The nose of a small drone has to hold three optical sensors and come off as one unit. Datum: centre of the motor square, belly z = 0, nose toward -y.
- Forward camera: board 22 x 11.5 mm, front face at y -53.5, screws at x ±8.5; lens 8.5 mm across on x 0, z 20.2, its tip at y -64.
- Flow and laser board: underside z 7, screws at (±11.4, -46.6), looking down at x -5.8 and 5.2, y -49.7.
- Downward camera: 8.5 mm square, 4.5 mm high, at (0, -38), with a 6 mm barrel.
- The body's curved nose has an opening 29.6 mm wide, up to z 26.6 and back to y -32. Below z 4.2 it is cut wider, to 33.2 mm, and back to y -31.8. Behind it are two slots, 6.6 x 1.6 mm, at x ±10, z 1.5 to 3.1. Above it is a boss for a 2 x 6 mm screw at x 0, z 30.3, face at y -60.8.
- Sensors weigh 6 g and push with about 0.9 N in a bump.
- Dry, up to 50 °C. 300 a year.

Three sensors looking two ways, on a curved shell with inside bosses, suit powder printing in PA12 at 300 a year. The part is printed standing on its floor.

The 1.3 mm skin follows the body's nose with a 0.1 mm gap and overlaps the opening by 1.6 mm a side. The floor, 32.8 mm wide, lies in the wider cut at the belly with 0.2 mm play a side. Two tongues, 6 x 1.2 mm, enter the slots at the back, and a 7 mm wide tab takes the one screw in front. With 0.9 N to hold, that is enough, and one screw frees the whole nose.

Each board gets two 4.8 mm bosses with 1.7 mm pilots for thread-forming screws. The downward camera drops into a pocket 2.5 mm high with 0.2 mm play a side and a chamfered mouth, and is glued in. A collar surrounds the forward lens as far as its tip. The floor has a separate window for each downward sensor.

CAD program (build123d, mm):

```python
"""Camera housing."""

import functools
import math
from build123d import *

WALL, RIM, PLAY, LEAD_IN = 1.5, 44, 0.2, 0.3
HULL = [
    (0, 19.1, -51, 6, 3.4, 53, 5),
    (8, 19.4, -55.6, 10.5, 2.9, 53.3, 5.7),
    (14, 20.1, -58.6, 14.6, 2.55, 53.6, 6.7),
    (20, 21.4, -60, 19, 2.4, 54.1, 8.5),
    (26, 23.4, -60.4, 24.5, 2.35, 54.5, 11),
    (32, 24.6, -60.7, 29.5, 2.3, 54.8, 13),
    (38, 24.9, -60.9, 32.5, 2.28, 55, 13.7),
    (RIM, 25, -61, 34, 2.25, 55, 14),
]
TAIL_FULL = 2.8  # fullness of the tail's curve
BELLY_R = 2.2
SCREW_HEAD = (3.5, 1.4)
SCREW_PILOT = 1.7
PILOT_L = 5.6
SCREW_CLEAR = 2.4
BOSS_D = 4.8
NOSE_W, NOSE_TOP, NOSE_R, NOSE_WALL, NOSE_GAP, CHIN_R = 32.8, 27.8, 2.6, 1.3, 0.1, 3.5
NOSE_END = -32
TONGUE_X, TONGUE = 10, (6, 2.2, 1.2)
TAB_W, TAB_TOP, TAB_SCREW_Z, TAB_SEAT_Y, TAB_FACE_Y = 7, 33.6, 30.3, -60.8, -62.1
LENS_Z, LENS_D, COLLAR_D, COLLAR_Y = 20.2, 8.5, 10.6, -64
FIELD_W, FIELD_DEEP = 20.6, 0.2  # shallow field above the lens
FLOW_X = -5.8
LASER_X = 5.2
WINDOW_Y, WINDOW_L, FLOW_WINDOW_W, LASER_WINDOW_W = -50.1, 6.6, 5, 7
CAMERA_Y = -53.5
CAMERA_SCREW_X = 8.5
FLOW_Z = 7
FLOW_SCREW = (11.4, -46.6)
DOWN_Y, DOWN_BLOCK, DOWN_BARREL, DOWN_POCKET = -38, (8.5, 8.5, 4.5), 6, 2.5  # downward camera
UP = (Align.CENTER, Align.CENTER, Align.MIN)
DOWN = (Align.CENTER, Align.CENTER, Align.MAX)
SIDES = (-1, 1)


def level(z):
    return Plane.XY.offset(z)


def across(y):
    """A plane square to the length of the body: its x is x, its y is z, and it looks forward."""
    return Plane.XZ.offset(-y)


def block(x0, x1, y0, y1, z0, z1):
    """A box between two corners."""
    return Solid.make_box(abs(x1 - x0), abs(y1 - y0), abs(z1 - z0), Plane((min(x0, x1), min(y0, y1), min(z0, z1))))


def plan(z, half, nose, nose_depth, full, tail, tail_depth, inset=0.0):
    """The body's outline at one height: straight sides between two superellipses."""
    def end(y, depth, power, way):
        turns = [math.radians(a) for a in (0, 9, 25, 45, 65, 90, 115, 135, 155, 171, 180)]
        radii = [(abs(math.cos(t)) ** power + abs(math.sin(t)) ** power) ** (-1 / power) for t in turns]
        return [Vector(way * (half - inset) * r * math.cos(t), y + way * ((depth - inset) * r * math.sin(t) - depth), z) for t, r in zip(turns, radii)]

    front, back = end(nose, nose_depth, full, -1), end(tail, tail_depth, TAIL_FULL, 1)
    with BuildLine() as outline:
        Spline(*front, tangents=((0, -1, 0), (0, 1, 0)), tangent_scalars=(1, 1))
        Line(front[-1], back[0])
        Spline(*back, tangents=((0, 1, 0), (0, -1, 0)), tangent_scalars=(1, 1))
        Line(back[-1], front[0])
    return Face(outline.wire())


@functools.cache
def hull(inset=0.0, floor=0.0, edge=BELLY_R):
    """The tub as a solid, drawn in by inset, from floor to the rim, with its lower edge rounded."""
    def low(turn):
        z = floor + edge * (1 - math.cos(math.radians(turn))) * (turn > 10)
        return plan(*[a + (b - a) * z / HULL[1][0] for a, b in zip(*HULL[:2])], inset=inset + edge * (1 - math.sin(math.radians(turn))))

    with BuildPart() as tub:
        loft([low(turn) for turn in (10, 30, 50, 70, 90)])
        loft([low(90), *[plan(*row, inset=inset) for row in HULL[1:]]])
    return tub.part


outside = -NOSE_WALL - NOSE_GAP
with BuildPart() as field:
    with BuildSketch(across(-50)):
        with Locations((0, LENS_Z)):
            RectangleRounded(FIELD_W, 20, NOSE_R, align=(Align.CENTER, Align.MIN))
    extrude(amount=20)
    add(hull(outside + FIELD_DEEP, 0, CHIN_R), mode=Mode.SUBTRACT)
with BuildPart() as bosses:  # for the camera and the flow module
    with BuildSketch(across(CAMERA_Y)):
        with Locations(*[(s * CAMERA_SCREW_X, LENS_Z) for s in SIDES]):
            Circle(BOSS_D / 2)
    extrude(amount=10)
    with Locations(*[(s * FLOW_SCREW[0], FLOW_SCREW[1], 1) for s in SIDES]):
        Cylinder(BOSS_D / 2, FLOW_Z - 1, align=UP)
    add(hull(outside / 2, 0.7, CHIN_R - 0.7), mode=Mode.INTERSECT)
with BuildPart() as housing:
    add(hull(outside, 0, CHIN_R))
    with BuildSketch(across(NOSE_END)) as face:
        Polygon((-NOSE_W / 2, -1), (NOSE_W / 2, -1), (NOSE_W / 2, NOSE_TOP), (-NOSE_W / 2, NOSE_TOP), align=None)
        fillet(face.vertices().group_by(Axis.Y)[-1], NOSE_R)
        with Locations((0, TAB_TOP)):
            RectangleRounded(TAB_W, 12, NOSE_R, align=(Align.CENTER, Align.MAX))
    extrude(amount=40, mode=Mode.INTERSECT)
    add(field.part, mode=Mode.SUBTRACT)
    with BuildSketch(across(COLLAR_Y)):
        with Locations((0, LENS_Z)):
            Circle(COLLAR_D / 2)
    extrude(amount=-6)
    fillet(housing.faces().sort_by(Axis.Y)[0].edges(), 0.4)
    with BuildSketch(across(TAB_FACE_Y)):
        with Locations((0, TAB_SCREW_Z)):
            Circle(SCREW_HEAD[0] / 2)
    extrude(amount=-1)
    add(hull(-NOSE_GAP, WALL, CHIN_R - NOSE_WALL), mode=Mode.SUBTRACT)
    add(block(-TAB_W, TAB_W, TAB_SEAT_Y, -55, NOSE_TOP - 0.2, TAB_TOP + 1), mode=Mode.SUBTRACT)
    add(bosses.part)
    with BuildSketch(across(COLLAR_Y)):
        with Locations((0, LENS_Z)):
            Circle(LENS_D / 2 + PLAY)
        with Locations((0, TAB_SCREW_Z)):
            Circle(SCREW_CLEAR / 2)
    extrude(amount=-7, mode=Mode.SUBTRACT)
    # Pocket of the downward camera, tongues and pilot holes
    with BuildSketch(level(WALL)):
        with Locations((0, DOWN_Y)):
            Rectangle(DOWN_BLOCK[0] + 2.4, DOWN_BLOCK[1] + 2.4)
            Rectangle(DOWN_BLOCK[0] + 2 * PLAY, DOWN_BLOCK[1] + 2 * PLAY, mode=Mode.SUBTRACT)
    extrude(amount=DOWN_POCKET)
    chamfer(housing.faces().filter_by_position(Axis.Z, WALL + DOWN_POCKET, WALL + DOWN_POCKET).filter_by(Plane.XY)[0].inner_wires()[0].edges(), LEAD_IN)
    for s in SIDES:
        add(block(s * (TONGUE_X - TONGUE[0] / 2), s * (TONGUE_X + TONGUE[0] / 2), NOSE_END - 4, NOSE_END + TONGUE[1], WALL, WALL + TONGUE[2]))
    with BuildSketch(across(CAMERA_Y)):
        with Locations(*[(s * CAMERA_SCREW_X, LENS_Z) for s in SIDES]):
            Circle(SCREW_PILOT / 2)
    extrude(amount=PILOT_L, mode=Mode.SUBTRACT)
    with Locations(*[(s * FLOW_SCREW[0], FLOW_SCREW[1], FLOW_Z) for s in SIDES]):
        Cylinder(SCREW_PILOT / 2, PILOT_L, align=DOWN, mode=Mode.SUBTRACT)
    # Windows of the flow sensor, the laser and the downward camera
    with BuildSketch():
        with Locations((FLOW_X, WINDOW_Y)):
            SlotOverall(WINDOW_L, FLOW_WINDOW_W, rotation=90)
        with Locations((LASER_X, WINDOW_Y)):
            RectangleRounded(LASER_WINDOW_W, WINDOW_L, 2)
        with Locations((0, DOWN_Y)):
            Circle(DOWN_BARREL / 2 + PLAY)
    extrude(amount=4, mode=Mode.SUBTRACT)

result = housing.part
```
